The foot plate of a leg-exercise machine hangs between two ankle joints. Design the bracket that links them. The datum is the ankle axis, at the machine's middle.

- At each ankle the bracket sits between a screw head, 111 mm from the middle, and the back of a toothed ring at 117.8 mm. The ring needs 1.8 mm to lift out of its teeth.
- Each joint has an 11 mm shoulder on the axis and two 6.5 mm pegs at 13 mm radius, opposite each other. The upper peg leans 7.5° toward the knee.
- Behind the heel, a flat face 63 mm from the axis carries the foot plate on an M6 screw. A 4 mm pin, 14 mm below that screw, limits the swivel to 15° each way.
- Load: 100 N on the ball of the foot, 170 mm above the axis.
- Light, and resistant to disinfectant. 1,000 a year.

The gap at each ankle is 6.8 mm, and 1.8 mm of it is for the ring's lift. That leaves 5 mm of material. A strip of 5 mm 5052 sheet bent to a U fills it, stays light, and bends at an inside radius of 7.5 mm without cracking.

The web behind the heel is at least 48 mm wide. Across the 227 mm between the arms, 100 N bends it by 5.7 N m, about 31 MPa at the screw hole. The push high on the foot also twists it, by 17 N m shared between two sides, about 21 MPa. The alloy yields at 193 MPa.

A curved slot 4.2 mm wide lets the stop pin move 15° each way, and the web's lower edge bulges by 6 mm there, which makes up for the metal cut out.

The ankle and peg holes are drilled after bending, in line through both arms. Cut in the flat, they would carry the error of four bends. Powder coating finishes the piece. The holes, the slot and both faces of the arms' round ends are masked first: a coat of about 0.07 mm a face would take 0.14 mm of the 0.2 mm play round shoulder, pegs and pin, and as much of the ring's lift.

CAD program (build123d, mm):

```python
"""Stirrup."""

from math import atan2, cos, degrees, hypot, radians, sin, tan
from build123d import *

SIDES = (-1, 1)
X, Y, Z = Vector(1, 0, 0), Vector(0, 1, 0), Vector(0, 0, 1)
PITCH = {3: 0.5, 4: 0.7, 5: 0.8, 6: 1.0, 8: 0.75}  # thread pitch by diameter; M8 is a fine thread
ANKLE_RANGE = (-40, 25)
SWIVEL = 15
PLATE_T = 4
STIRRUP_Y, STIRRUP_X, STIRRUP_EDGES, STIRRUP_EYE, STIRRUP_T = 113.5, -65.5, (-26, 22), 20, 5
STIRRUP = [(0, STIRRUP_X), (98, STIRRUP_X, 10), (STIRRUP_Y, -27, 10), (STIRRUP_Y, STIRRUP_EYE)]
PEG_R = 13
PEG_D = 6.5
STEM_SHOULDER_D = 11
RING_TURN = sum(ANKLE_RANGE) / 2
SWIVEL_STOP_R = 14


def polar(r, angle):
    return r * cos(radians(angle)), r * sin(radians(angle))


def rounded(corners, closed=True):
    """Edges through (x, y) or (x, y, radius) corners."""
    points, runs = [Vector(*c[:2]) for c in corners], []
    for k, (corner, p) in enumerate(zip(corners, points)):
        if len(corner) < 3:
            runs.append([p])
            continue
        a, b = (points[k - 1] - p).normalized(), (points[(k + 1) % len(points)] - p).normalized()
        half = radians(a.get_angle(b)) / 2
        leg = corner[2] / tan(half)
        runs.append([p + a * leg, p + (a + b).normalized() * (corner[2] / sin(half) - corner[2]), p + b * leg])
    edges = []
    for k, run in enumerate(runs):
        edges += [Edge.make_three_point_arc(*run)] if len(run) > 1 else []
        following = runs[(k + 1) % len(runs)][0]
        if (closed or k < len(runs) - 1) and (following - run[-1]).length > 1e-6:
            edges.append(Edge.make_line(run[-1], following))
    return edges


def outline(corners, inset=0):
    wire = Wire(rounded(corners))
    return Face(wire.offset_2d(-inset, kind=Kind.INTERSECTION) if inset else wire)


def mirrored(half):
    """Corners of one half, followed by their images across the sketch's y axis."""
    return [*half, *((-c[0], *c[1:]) for c in reversed(half) if c[0])]


def turn_at(a, b, c):
    return (degrees(atan2(c[1] - b[1], c[0] - b[0]) - atan2(b[1] - a[1], b[0] - a[0])) + 180) % 360 - 180


def hole(at, along, d, depth, kind="drill"):
    """kind: drill, ream, tap (through) or blind tap; a thread is drawn at its major diameter."""
    return {"at": Vector(at), "along": Vector(along), "d": d, "depth": depth, "kind": kind}


def drill(holes):
    tools = [Solid.make_cylinder(h["d"] / 2, h["depth"], Plane(h["at"], z_dir=h["along"])) for h in holes]
    tools += [Solid.make_cylinder((h["d"] - PITCH[h["d"]]) / 2, h["depth"] + 3 * PITCH[h["d"]], Plane(h["at"], z_dir=h["along"])) for h in holes if h["kind"] == "blind tap"]
    if tools:
        add(tools, mode=Mode.SUBTRACT)


def arc_slot(r, start, sweep, width):
    SlotArc(Edge.make_circle(r, start_angle=start, end_angle=start + sweep), width, mode=Mode.SUBTRACT)


def k_factor(radius, t):
    return 0.38 if radius <= t else 0.43 if radius <= 3 * t else 0.5


def allowance(angle, radius, t):
    return radians(abs(angle)) * (radius + k_factor(radius, t) * t)


def developed(path, t):
    """Bends (x, skew, angle, inside radius) and flat length of a centre line that starts at x = 0."""
    bends, x = [], 0
    for a, b, c in zip(path, path[1:], path[2:]):
        angle, inside = turn_at(a, b, c), b[2] - t / 2
        leg, arc = b[2] * tan(radians(abs(angle)) / 2), allowance(angle, inside, t)
        x += hypot(b[0] - a[0], b[1] - a[1]) - leg + arc / 2
        bends.append((x, 0, angle, inside))
        x += arc / 2 - leg
    return bends, x + hypot(path[-1][0] - path[-2][0], path[-1][1] - path[-2][1])


def opposite(bends):
    return [(-x, -skew, angle, radius) for x, skew, angle, radius in bends]


def bend_frame(bend, t, share=1):
    """A bend's start line in the flat, and how far what lies behind that share of it is carried."""
    x, skew, angle, radius = bend
    arc, height = allowance(angle, radius, t), radius + t if angle > 0 else -radius
    start = Pos(x, 0, 0) * Rot(0, 0, skew + 180 * (x < 0)) * Pos(-arc / 2, 0, 0)
    return start, start * Pos(0, 0, height) * Rot(0, -angle * share, 0) * Pos(-arc * share, 0, -height) * start.inverse()


def fold(flat, bends, t, place=Plane.XY):
    """Sheet metal feature: thickens a flat pattern and folds it outward from x = 0."""
    def behind(frame):
        return frame * Face.make_rect(3000, 3000, Plane((1500, 0, 0)))

    def thick(shape):
        return [Solid.extrude(f, Z * t) for f in shape.faces()]

    base, solids = flat.face(), []
    for wing in ([b for b in bends if b[0] > 0], [b for b in bends if b[0] < 0]):
        carried, rest = Location(), None
        for bend in wing:
            start, carry = bend_frame(bend, t)
            arc, part = allowance(*bend[2:], t), rest or base
            before = part.cut(behind(start)).face()
            ends = [v for v in (start.inverse() * before).vertices() if abs(v.X) < 1e-4]
            low, high, shift = min(v.Y for v in ends), max(v.Y for v in ends), -arc * tan(radians(bend[1]))
            sections = [bend_frame(bend, t, k / 6)[1] * start * Wire.make_polygon([(arc * k / 6, y + shift * k / 6, z) for y, z in ((low, 0), (high, 0), (high, t), (low, t))]) for k in range(7)]
            axis = Plane(start * Pos(0, 0, bend[3] + t if bend[2] > 0 else -bend[3]))
            curve = Solid.make_loft(sections) if bend[1] else Solid.revolve(Face(sections[0]), abs(bend[2]), Axis(axis.origin, axis.y_dir * (-1 if bend[2] > 0 else 1)))
            solids += [carried * s for s in (curve, *(thick(before) if rest else []))]
            base, rest = base if rest else before, part.cut(behind(start * Pos(arc, 0, 0) * Rot(0, 0, 180))).face()
            carried *= carry
        solids += [carried * s for s in thick(rest)] if rest else []
    solids += thick(base)
    add(place * (solids[0].fuse(*solids[1:], tol=1e-4) if solids[1:] else solids[0]))


def sheet(flat, bends=(), t=PLATE_T, place=Plane.XY, holes=()):
    """Gathers a sheet piece's flat pattern, bends, thickness and place, and the holes drilled after folding."""
    return {"flat": flat.sketch, "bends": list(bends), "t": t, "place": place, "holes": list(holes)}


def stirrup_pattern():
    bends, half = developed(STIRRUP, STIRRUP_T)
    lower, upper = ([(bends[0][0] + 8, edge, 20), (bends[1][0] - 5, s * STIRRUP_EYE, 20), (half, s * STIRRUP_EYE, STIRRUP_EYE)] for edge, s in zip(STIRRUP_EDGES, SIDES))
    with BuildSketch() as flat:
        add(outline(mirrored([(26, STIRRUP_EDGES[0] - 6, 6), (42, STIRRUP_EDGES[0], 6), *lower, *upper[::-1]])))
        arc_slot(SWIVEL_STOP_R, 270 - SWIVEL, 2 * SWIVEL, 4.2)
    holes = [hole((STIRRUP_X - STIRRUP_T / 2, 0, 0), X, 6.2, STIRRUP_T)]
    for s in SIDES:
        pegs = [polar(k * PEG_R, 90 + RING_TURN) for k in SIDES]
        holes += [hole((x, s * (STIRRUP_Y + STIRRUP_T / 2), z), Y * -s, d, STIRRUP_T) for (x, z), d in [((0, 0), STEM_SHOULDER_D + 0.2), *((at, PEG_D + 0.2) for at in pegs)]]
    return sheet(flat, bends + opposite(bends), STIRRUP_T, Plane.YZ.offset(STIRRUP_X - STIRRUP_T / 2), holes)


pattern = stirrup_pattern()

with BuildPart() as p:
    fold(pattern["flat"], pattern["bends"], pattern["t"], pattern["place"])
    drill(pattern["holes"])

result = p.part
```
